Two 5 mm cables leave a plastic cover through an opening at its corner, and this piece must close the opening and grip them. Measure back from the cover's front rim and in from its side face. The cover is 16.5 mm deep with a 1.6 mm wall, and its rear corner is cut off by 6 mm along and 10.5 mm across. The opening is 12 mm high at the rim and runs from there round the corner to 9.5 mm in; its edges open by 1° toward the rear. The rim stands against a body whose side is flush with the cover's. The cables lie one above the other, 5 mm apart, and cross the corner 13 mm back and 4.4 mm in, at 30° to the side. A cable tie 2.5 mm wide sits round both, 4.5 mm back and 6.3 mm in, and needs a face to pull against. The cables are threaded through the piece before their plug is fitted, and it is pushed in from outside, in a dry factory; 3,000 are needed a year.

It has to deform to go in and then stay, so it is moulded in soft TPE, parted through its middle. An outer flange 2.3 mm thick and 16 mm high follows the cut corner and hides the edges of the 12 mm opening. Behind the wall, barbs 2 mm thick and 2 mm high catch above and below. The groove between flange and barbs is 1.7 mm wide for the 1.6 mm wall.

The two cable holes are 4.5 mm, which squeezes each cable by 0.5 mm. From the tie they follow the cables round a bend of 14 mm radius, then run straight out at 30°; the soft piece is stripped off the bent core that forms them. They join in the middle because the cables touch. A 0.5 mm slit runs from each hole to the edge of the flange.

The inner side is cut back to 5.75 mm from the rim, exactly at the tie's rear edge. A pull on the cables draws the tie against this step. With nothing behind the barbs, the step would meet the tie only on the side nearest the cover's side face, in a strip 0.9 mm wide. That is about 7.5 mm² of soft TPE, 3 mm off the cables' middle: a tug of 50 N would press it at nearly 7 MPa, and the tie would tilt past it. So a block 12 mm high fills the inner side from the step to the barbs, all round the cables and as far as 10.5 mm in. The tie bears on about 26 mm² of it, on both sides of the cables, and the same tug presses it at 1.9 MPa. The tie's head reaches 1.25 mm past the step, into a recess 1.5 mm deep at the block's underside. The block goes in through the opening ahead of the barbs, along the cables' 30°. The outer edges are rounded at 1.6 mm.

The model, in CadQuery:

```python
"""Grommet, in its place in the pulley cover, which is the plastic cover that the cables leave.

x runs back from the cover's front rim. y runs outward: the cover's side face is at y = 47.5 (FAR) at the rim.
z runs up: the middle of the two cables is at z = 15.5 (CABLE_Z).
"""

import math
import cadquery as cq

LENGTH = 135.5
WIDTH = 72.5
DRAFT = 1
BODY_X = 13
BODY_L = 106
BODY_END = BODY_X + BODY_L
NEAR = -25  # the cover's far side face
FAR = NEAR + WIDTH  # the side face by the cables
REAR_L, REAR_WALL, REAR_CORNER = LENGTH - BODY_END, 1.6, (6, 10.5)
CABLE_D = 5
CABLE_Z = 15.5
CABLE_EXIT, CABLE_ANGLE = (13, 43.1), 30  # where they cross the pulley cover's corner
SLOT_Y, SLOT_H = 38, 12  # the grommet's slot in the pulley cover
GROMMET_T, GROMMET_H, GROMMET_X, GROMMET_Y, GROMMET_R = 2.3, 16, -3, 32, 1.6
SLIT_W = 0.5  # a slit runs from each cable to the edge of its outer flange
BARB_T, BARB_H = 2, 2  # the grommet's flange behind the wall
CABLE_SQUEEZE = 0.5  # the grommet grips both cables
TIE_AT = (4.5, 41.2)
TIE_W = 2.5
TIE_T = 1
BACKING = (6.2, 8.4)  # block behind the tie, from the step into the neck: length and width
HEAD_ROOM = (1.5, 5.3, 0.75)  # recess for the tie's head: depth, width, and height above the block's underside


def tan(degrees):
    return math.tan(math.radians(degrees))


def box_corners(us, vs):
    return [(us[0], vs[0]), (us[1], vs[0]), (us[1], vs[1]), (us[0], vs[1])]


def about(middle, size):
    return middle - size / 2, middle + size / 2


def rear_plan(inset, start=-12):
    """The pulley cover from above, in (x, y), moved in by inset."""
    cut_x, cut_y = REAR_CORNER
    slant = cut_x / cut_y
    corner = lambda y_in: REAR_L - cut_x + slant * y_in - inset * math.hypot(1, slant)  # x on the cut corner, y_in from the side
    knee = inset + (REAR_L - cut_x) * tan(DRAFT)
    half = [(start, inset + start * tan(DRAFT)), (corner(knee), knee), (REAR_L - inset, cut_y + inset * (math.hypot(1, slant) - 1) / slant)]
    return [(x, NEAR + y) for x, y in half] + [(x, FAR - y) for x, y in half[::-1]]


def grommet_slot(play=0):
    """Opens toward the rear by the draft."""
    ends = []
    for x in (0, REAR_L + 1):
        corners = box_corners((SLOT_Y + play - x * tan(DRAFT), FAR + 5), about(CABLE_Z, SLOT_H - 2 * play + 2 * x * tan(DRAFT)))
        ends.append(cq.Workplane("YZ", origin=(x, 0, 0)).polyline(corners).close().val())
    return cq.Workplane(obj=cq.Solid.makeLoft(ends))


def grommet_band(outer, inner, x0, y0, height):
    """A strip that follows the pulley cover's corner by the cables, between two insets."""
    path = lambda inset: [(x0, FAR - inset), *rear_plan(inset)[4:2:-1], (REAR_L - inset, y0)]
    return (
        cq.Workplane("XY", origin=(0, 0, CABLE_Z))
        .polyline(path(outer) + path(inner)[::-1])
        .close()
        .extrude(height / 2, both=True)
    )


def cable_holes(length=8):
    """Two holes that run into each other: round the cables' bend from the tie, then straight out."""
    bend_r = (CABLE_EXIT[1] - TIE_AT[1]) / (1 - math.cos(math.radians(CABLE_ANGLE)))
    section = (
        cq.Sketch()
        .push([(-CABLE_D / 2, 0), (CABLE_D / 2, 0)])
        .circle((CABLE_D - CABLE_SQUEEZE) / 2)
        .reset()
        .rect(CABLE_D, CABLE_D / 2)
        .clean()
    )
    plane = cq.Plane(origin=(*CABLE_EXIT, CABLE_Z), xDir=(0, 0, 1), normal=(1, tan(CABLE_ANGLE), 0))
    straight = cq.Workplane(plane).placeSketch(section).extrude(length)
    bend = (
        cq.Workplane(plane)
        .placeSketch(section)
        .revolve(CABLE_ANGLE + 5, (0, -bend_r, 0), (-1, -bend_r, 0))  # a little past the step
    )
    return straight.union(bend)


def grommet_slits(length=10):
    """Through the outer flange, along the cables' way out."""
    along = [CABLE_EXIT, (REAR_L, FAR - REAR_CORNER[1]), (REAR_L, GROMMET_Y - 1)]
    plan = along + [(x + length, y + length * tan(CABLE_ANGLE)) for x, y in (along[-1], along[0])]
    low, high = (
        cq.Workplane("XY", origin=(0, 0, z)).polyline(plan).close().extrude(SLIT_W / 2, both=True)
        for z in about(CABLE_Z, CABLE_D)
    )
    return low.union(high)


seat = REAR_WALL + 0.1
neck = grommet_band(-0.5, seat + BARB_T, 0.2, SLOT_Y - 2, GROMMET_H).intersect(grommet_slot(0.03))

# catch behind the cover's wall, above and below the slot
barbs = grommet_band(seat, seat + BARB_T, 0.2, SLOT_Y - 2, SLOT_H + 2 * BARB_H + REAR_L * tan(DRAFT)).intersect(
    cq.Workplane("XY", origin=(0, SLOT_Y, 0)).box(LENGTH, WIDTH, LENGTH, centered=(True, False, True))
)

flange = grommet_band(-GROMMET_T, 0, GROMMET_X, GROMMET_Y, GROMMET_H)
outside = flange.faces().filter(lambda f: f.normalAt().dot(cq.Vector(1, 1, 0)) > 0.5)
corners = flange.edges().filter(lambda e: abs(e.Length() - GROMMET_T) < 0.01)
flange = outside.edges().add(corners).fillet(GROMMET_R)

# the tie bears on this step, all round the cables
step = cq.Workplane("XY", origin=(TIE_AT[0] + TIE_W / 2, TIE_AT[1], CABLE_Z))
tie_room = step.box(REAR_L, CABLE_D + 2 * TIE_T, 2 * GROMMET_H, centered=(False, True, True)).translate((-REAR_L, 0, 0))
backing = step.box(*BACKING, SLOT_H, centered=(False, True, True))
head_room = step.box(*HEAD_ROOM[:2], GROMMET_H, centered=(False, True, False)).translate(
    (0, 0, HEAD_ROOM[2] - SLOT_H / 2 - GROMMET_H)
)

result = (
    flange.union(neck)
    .union(barbs)
    .cut(tie_room)
    .union(backing)
    .cut(head_room)
    .cut(cable_holes())
    .cut(grommet_slits())
)
```
